Four of these a year cover the flanks of a small aluminium carriage, one on each side, where instruments and gloved hands knock against it and loose sensor leads hang close by. The flank to cover is 92 mm long, along the carriage's travel, and 40 mm deep. It has two M5 threads, 9 mm deep, 33 mm to each side of its middle and 22 mm from the edge nearest the rail. A plastic cap closes each end of the carriage; the two caps are 92 mm apart, and stand 4 mm proud of the flank over the 30 mm nearest the rail. Nothing may stand out that a lead could catch on. Disinfectant is wiped over it daily.

Knocks and disinfectant call for 304 stainless, and a plate of 91 x 31 x 6 mm covers most of the flank. For four a year it is milled from bar: outline, chamfer, recesses and holes, then faced to thickness.

The thickness follows from the screw heads. An M5 button head is 2.75 mm high, so a recess 3 mm deep hides it and leaves 3 mm of steel under it. A 10 mm screw then reaches 7 mm into the 9 mm thread. The recesses are 13 mm wide, room for the 9.5 mm head, and run straight out through one long edge. If they began to round off 3 mm before it, they would narrow to 11.5 mm there, between two sharp points.

The length leaves 0.5 mm at each end. A plate of 92 mm would be exactly as long as the space between the caps, and might not go in. The outer face stands 2 mm above the caps, where a lead can catch on a square end and a glove can tear: its rim is chamfered by 2 mm, down to the caps' height. On the side away from the rail the plate reaches 4 mm past the caps, which no longer shield its ends there, so those two corners are rounded to 4 mm. All other edges are broken by 0.3 mm.

The model, in CadQuery, leaves out only the 0.3 mm breaks:

```python
"""Side guard. The steel plate on each flank of the carriage; its screws lie in long recesses, open toward the rail.
x runs along the travel from the flank's middle, and z = 0 lies on the flank. y runs away from the rail; y = 0 is 2 mm outside the flank's edge nearest the rail."""

import cadquery as cq


def pair(a, b=0):
    return [(-a, b), (a, b)]


CLEARANCE = {3: 3.4, 4: 4.5, 5: 5.5, 6: 6.6, 8: 9, 10: 11, 12: 13.5}  # ISO 273
NEAR_H = 92
END_GAP = 0.5  # between the plate and each cap
CORNER = 4  # rounds the two corners that reach past the caps
RIM = 2  # the chamfer round the outer face, down to the caps' height; all other edges are broken by 0.3, which isn't drawn
CHEEK_PLATE, CHEEK_PLATE_Z, CHEEK_PLATE_SCREWS = (31, 6), 5, pair(33, 24)


w, t = CHEEK_PLATE
result = (
    cq.Workplane("XY", origin=(0, CHEEK_PLATE_Z, 0))
    .box(NEAR_H - 2 * END_GAP, w, t, centered=(True, False, False))
    .edges("|Z").edges(">Y").fillet(CORNER)
    .faces(">Z").edges().chamfer(RIM)
    .faces(">Z").workplane(origin=(0, 0, t))
    .pushPoints([(x, y - 13.5) for x, y in CHEEK_PLATE_SCREWS])
    .slot2D(40, 13, 90)  # its lower round end lies wholly outside the plate
    .cutBlind(-3)
    .pushPoints(CHEEK_PLATE_SCREWS)
    .hole(CLEARANCE[5])
)
```
